Inside a robot's shoulder, eleven leads leave a hollow trunnion and wind round its axis as the arm swings 220°. This part carries them. Datum: the trunnion's end face and axis; angles run anticlockwise, seen from outside.

- Trunnion end: 90 mm outside, 66 mm bore, M3 threads on a 74 mm circle at −40° and 90°.
- A sealed ball bearing, 90 x 115 x 13 mm, sits on the trunnion, flush with its end face. Its outer ring and seals turn with the arm.
- The leads emerge through a slot 31 to 40 mm from the axis, between about 151° and 239°.
- A fixed motor fills the middle: 58 mm diameter to 3 mm outside the face, then 56 mm to 26 mm.
- The motor's own two leads leave the slot at about 225°, 36 mm from the axis, and turn inwards about 30 mm outside the face to plugs on its end.
- Bundle: 19.5 mm wide, two layers, centred 14.7 mm outside the face. The thickest lead is 4 mm and needs a 30 mm bend radius.
- A 3.6 mm cable tie holds the bundle at 146°.
- The part goes on after the leads and their plugs are threaded.
- Greased sleeves, dry room, 230°/s.
- 500 a year.

The leads rub on this part at every swing, so it is acetal, which slides well and stands grease. It is injection moulded, because a thin drum, flange and slit then come out in one piece.

The drum is 62 mm outside, which puts the centre of a 4 mm lead at 33 mm radius, above the 30 mm it needs. Its 59 mm bore clears the motor by 0.5 mm. That leaves a 1.5 mm wall at the flange, which 0.6° of draft thins to about 1 mm at the ends.

The drum rises 25.2 mm, just past the bundle's edge. A 20 mm sleeve continues it into the trunnion, so the leads lie on one smooth wall. The 94 mm flange is 3 mm thick and takes two countersunk M3 screws. It laps 2 mm over the bearing's inner ring and stops short of the seal. Its 86° window is open to the rim, so the guide passes the threaded leads. The motor's own two leads cross the drum's rim, so they are plugged in only after the guide is on. A slit up the sleeve lets the tie pass under the drum wall.

CAD program (build123d, mm):

```python
"""Harness guide. A drum over motor 2's tail, on which the shoulder loop winds; z = 0 lies on the end of the trunnion."""

import math
from typing import NamedTuple
from build123d import *

SHOULDER_X, SHOULDER_Z = 50, 320
DRAFT = 1.2
DRILL_POINT = math.tan(math.radians(20))
PITCH = {3: 0.5, 4: 0.7, 5: 0.8, 6: 1.0, 8: 1.0, 12: 1.0}  # M8 and M12 are fine threads
CLEARANCE = {3: 3.4, 4: 4.5, 5: 5.5, 6: 6.6, 10: 11}
COUNTERBORE = {3: 6, 4: 8, 5: 10, 10: 18}
ARM_INNER = 54
BEARING_2 = (90, 115, 13)
BEARING_Y = ARM_INNER + 1
WIDE_BAND = 21
TIE = (3.6, 1)
LOOP_2_Y = 82.7
GUIDE_DRUM = (59, 62)
GUIDE_FLANGE = (94, 3)
GUIDE_SLEEVE = 20
GUIDE_WINDOW, GUIDE_TIE_ANGLE, GUIDE_SCREWS, GUIDE_DRAFT = (121, 207), 214, (74, (-40, 90)), 0.6  # window and tie: clockwise from outside; screws: anticlockwise
GUIDE_SHUT_OFF = 5  # the lean of the tie's slit above the parting, where the mould's halves shut on each other


def facing(way, x=0.0, y=0.0, z=0.0):
    """The plane through a point that looks along "+X", "-Y" and so on."""
    normal = [0, 0, 0]
    normal["XYZ".index(way[1])] = 1 if way[0] == "+" else -1
    return Plane((x, y, z), x_dir=(0, 1, 0) if way[1] == "X" else (1, 0, 0), z_dir=normal)


def polar(r, angle):
    return r * math.cos(math.radians(angle)), r * math.sin(math.radians(angle))


def ring(pcd, angles):
    return [polar(pcd / 2, a) for a in angles]


def slope(length, angle=DRAFT):
    return abs(length) * math.tan(math.radians(angle))


def revolved(points):
    """A solid of revolution about z through (radius, z) points."""
    with BuildPart() as part:
        with BuildSketch(Plane.XZ):
            Polygon(*[p for p, q in zip(points, [*points[1:], points[0]]) if math.dist(p, q) > 1e-6], align=None)
        revolve(axis=Axis.Z)
    return part.part


def sector(r0, r1, a0, a1):
    """A sketch of the part of a ring between two angles."""
    with BuildSketch() as sketch:
        Circle(r1)
        Circle(r0, mode=Mode.SUBTRACT)
        Polygon((0, 0), *ring(4 * r1, (a0, (a0 + a1) / 2, a1)), align=None, mode=Mode.INTERSECT)
    return sketch.sketch


class Holes(NamedTuple):
    """A pattern of like holes that go into a plane."""

    plane: Plane
    spots: list
    d: float  # the thread's size if tapped
    depth: float
    kind: str = "drilled"  # or "tapped", "reamed", "faced" (flat at the bottom)
    blind: bool = False
    head: tuple = ()  # counterbore (diameter, depth) or countersink (diameter,)
    above: float = 0.6  # metal over the plane that the hole also passes
    run_out: float = 3  # pitches drilled under a blind thread
    point: float = DRILL_POINT

    @property
    def pitch(self):
        return PITCH[self.d]

    @property
    def drill_d(self):
        return self.d - self.pitch if self.kind == "tapped" else round(self.d - 0.2, 1) if self.kind == "reamed" else self.d

    @property
    def drill_depth(self):
        return self.depth + self.blind * (self.run_out * self.pitch if self.kind == "tapped" else self.kind == "reamed")

    def places(self, lift=0.0):
        return [self.plane.location * Pos(u, v, lift) for u, v in self.spots]

    def threads(self):
        return [{"male": False, "d": self.d, "pitch": self.pitch, "from": list(p.position), "to": list(q.position)}
                for p, q in zip(self.places(), self.places(-self.depth))]

    def cutters(self):
        r, core, above = self.d / 2, self.drill_d / 2, self.above
        if len(self.head) == 2:
            mouth = [(self.head[0] / 2, above), (self.head[0] / 2, -self.head[1]), (r, -self.head[1])]
        else:
            mouth = [(self.head[0] / 2 + above, above), (r, r - self.head[0] / 2)] if self.head else [(r, above)]
        end = [(core, -self.depth), (core, -self.drill_depth), (0, -self.drill_depth - self.point * core)] if self.blind else [(0, -self.depth)]
        cutter = revolved([(0, above), *mouth, (r, -self.depth), *end])
        return [place * cutter for place in self.places()]


def cleared(plane, spots, size, depth, sunk=0.0, countersunk=False):
    head = (round(2.24 * size + 0.1, 1),) if countersunk else (COUNTERBORE[size], sunk) if sunk else ()
    return Holes(plane, spots, CLEARANCE[size], depth, head=head)


def machine(*features):
    for feature in features:
        add(feature.cutters(), mode=Mode.SUBTRACT)


SHOULDER_AXIS = facing("+Y", SHOULDER_X, 0, SHOULDER_Z)
SHOULDER_TIP = SHOULDER_AXIS.offset(BEARING_Y + BEARING_2[2])
GUIDE_RING = ring(*GUIDE_SCREWS)
GUIDE_HOLES = cleared(Plane.XY.offset(GUIDE_FLANGE[1]), GUIDE_RING, 3, GUIDE_FLANGE[1] + 1, countersunk=True)
GUIDE_TIE_Z = LOOP_2_Y - SHOULDER_TIP.origin.Y


def guide_slit():
    """It runs up the sleeve and through the flange, and the tie passes under its end."""
    with BuildPart() as slit:
        with BuildSketch(Plane.XY.offset(-GUIDE_SLEEVE - 1)):
            with PolarLocations(sum(GUIDE_DRUM) / 4, 1, -GUIDE_TIE_ANGLE):
                Rectangle(5, TIE[0] + 2.5)
        extrude(amount=GUIDE_SLEEVE + 1, taper=2 * GUIDE_DRAFT)
        extrude(slit.faces().sort_by(Axis.Z)[-1], GUIDE_TIE_Z - WIDE_BAND / 2, taper=GUIDE_SHUT_OFF)
    return slit.part


(bore, r), (flange, thick), top = (d / 2 for d in GUIDE_DRUM), GUIDE_FLANGE, GUIDE_TIE_Z + WIDE_BAND / 2
up, down = slope(top, GUIDE_DRAFT), slope(GUIDE_SLEEVE, GUIDE_DRAFT)
with BuildPart() as guide:
    add(revolved([(bore, 0), (bore + down, -GUIDE_SLEEVE), (r - down, -GUIDE_SLEEVE), (r, 0), (flange / 2, 0), (flange / 2, thick),
                  (r, thick), (r - up, top), (bore + up, top)]))
    with BuildSketch():  # the window is open to the rim, so that the guide goes past the leads after they are threaded
        add(sector(r, flange / 2 + 1, -GUIDE_WINDOW[1], -GUIDE_WINDOW[0]))
    extrude(amount=thick, mode=Mode.SUBTRACT)
    fillet(guide.edges(Select.LAST).filter_by(Axis.Z).sort_by_distance((0, 0, 0))[-2:], 3)
    add(guide_slit(), mode=Mode.SUBTRACT)
    machine(GUIDE_HOLES)

result = guide.part
```
